A welding torch hangs from a robot's tool flange, with an insulating disc between. We need the piece between disc and torch. It is live at welding voltage, and the flange is earthed. Depths run down from the disc's lower face; angles are about the axis.

- Disc: 72 mm across, with a spigot of 39.96 mm, 2 mm long. A 4 mm dowel locates it, on a 54 mm circle at 150°.
- Six M4 screws to the flange, on that circle from 0°, in insulating bushes: shank 5.5 x 30 mm, which must enter the disc by 2 mm, and a cup 10.6 mm across and 10.5 mm high round the head.
- Torch sensor at 40 mm: 77 mm face, 39.96 mm spigot 3 mm long, three M4 on a 64 mm circle at 90°, 210° and 330°, a 4 mm dowel at 30°.

A 15 mm cable passes through. Load: 6 kg, 20 N m peak twist. 500 a year.

Insulation rules the layout: no earthed screw may touch this piece or be reached from outside. Each bush sits in an 11 mm pocket from below, with its seat at 28 mm, so the shank enters the disc by 2 mm. The cup ends at 38.5 mm, and the sensor's face closes the pocket against spatter and metal dust.

The body is turned from hollow bar in 6061-T6, drilled and anodised. A 40 mm bore passes the cable and centres both spigots. The outside narrows to 62 mm at the waist, where there are only 5.8 mm holes, and widens to 74 mm round the pockets.

The upper dowel has a reamed hole. The sensor is already centred by its spigot, so its dowel enters a radial slot that only fixes the angle. Three M4 screws at 4 kN hold 3 × 4 × 0.15 × 32 = 58 N m, against 20.

The part in FreeCAD (millimetres):

```python
"""Torch adapter."""

import FreeCAD as App
import Part
from FreeCAD import Vector
from math import cos, radians, sin, tan


def ring(circle, count, first=0):
    turns = [radians(first + 360 * k / count) for k in range(count)]
    return [(circle / 2 * cos(t), circle / 2 * sin(t)) for t in turns]


def dowel_slot(level, circle, angle, d, depth):
    """It points at the pilot or dowel that centres the piece, and is H7 across, so that its own dowel only clocks it."""
    u0, u1, r = circle / 2 - DOWEL_FLOAT, circle / 2 + DOWEL_FLOAT, d / 2
    edges = [
        Part.LineSegment(Vector(u0, -r, level), Vector(u1, -r, level)).toShape(),
        Part.Arc(Vector(u1, -r, level), Vector(u1 + r, 0, level), Vector(u1, r, level)).toShape(),
        Part.LineSegment(Vector(u1, r, level), Vector(u0, r, level)).toShape(),
        Part.Arc(Vector(u0, r, level), Vector(u0 - r, 0, level), Vector(u0, -r, level)).toShape(),
    ]
    slot = Part.Face(Part.Wire(edges)).extrude(Vector(0, 0, depth))
    return slot.rotated(Vector(0, 0, 0), Vector(0, 0, 1), angle)


def seat(way, level, spot):
    turn = 180 if way == "-Z" else 0
    return App.Placement(Vector(*spot, level), App.Rotation(Vector(1, 0, 0), turn))


DRILL_POINT = 140
PITCH = {4: 0.7}
DOWEL_FLOAT = 1  # a dowel's room each way along its slot
TOOL_D = 72
TOOL_CIRCLE = 54
ADAPTER = 40
TOOL_BUSH_D = 5.5
SENSOR_CIRCLE, SENSOR_DOWEL_ANGLE = 64, 30
SENSOR_SPOTS = ring(SENSOR_CIRCLE, 3, 90)
SENSOR_SLOT = dowel_slot(-ADAPTER, SENSOR_CIRCLE, SENSOR_DOWEL_ANGLE, 4, 4)


def turned(profile):
    """A body of revolution about Z, from diameters and heights."""
    points = [Vector(d / 2, 0, z) for d, z in profile]
    face = Part.Face(Part.makePolygon(points + points[:1]))
    return face.revolve(Vector(0, 0, 0), Vector(0, 0, 1), 360)


def drill_depth(d, depth, kind):
    """How deep the drill's full diameter goes in a blind hole."""
    return depth + (2 * PITCH[d] if kind == "tap" else 1)


def drill_size(d, kind):
    return round(d - (PITCH[d] if kind == "tap" else 0.2) + 0.01, 1)


def blind_holes(way, level, spots, d, depth, kind):
    core, deep = drill_size(d, kind), drill_depth(d, depth, kind)
    tip = deep + core / 2 / tan(radians(DRILL_POINT / 2))
    hole = turned([(0, 0.3), (d, 0.3), (d, -depth), (core, -depth), (core, -deep), (0, -tip)])
    return [hole.transformed(seat(way, level, spot).toMatrix()) for spot in spots]


def screw_holes(way, level, spots, d, depth, head):
    head_d, height = head
    hole = turned([(0, height), (head_d, height), (head_d, 0), (d, 0), (d, -depth - 0.3), (0, -depth - 0.3)])
    return [hole.transformed(seat(way, level, spot).toMatrix()) for spot in spots]


ADAPTER_OUT = [(74, -ADAPTER), (74, 7 - ADAPTER), (62, -23), (62, -17), (TOOL_D, -12), (TOOL_D, -1), (TOOL_D - 2, 0)]
ADAPTER_IN = [(41, 0), (40, -0.5), (40, 0.5 - ADAPTER), (41, -ADAPTER)]
ADAPTER_HOLES = screw_holes("-Z", -28, ring(TOOL_CIRCLE, 6), TOOL_BUSH_D + 0.3, 28, (11, ADAPTER - 27))
ADAPTER_HOLES += blind_holes("-Z", -ADAPTER, SENSOR_SPOTS, 4, 9.5, "tap")  # the sensor shuts the screws' pockets
ADAPTER_DOWEL = blind_holes("+Z", 0, ring(TOOL_CIRCLE, 1, 150), 4, 5, "ream")  # a dowel of its own, so that none bridges the disc

result = turned(ADAPTER_OUT + ADAPTER_IN)
for tool in ADAPTER_HOLES + ADAPTER_DOWEL + [SENSOR_SLOT]:
    result = result.cut(tool)

Part.show(result)
```
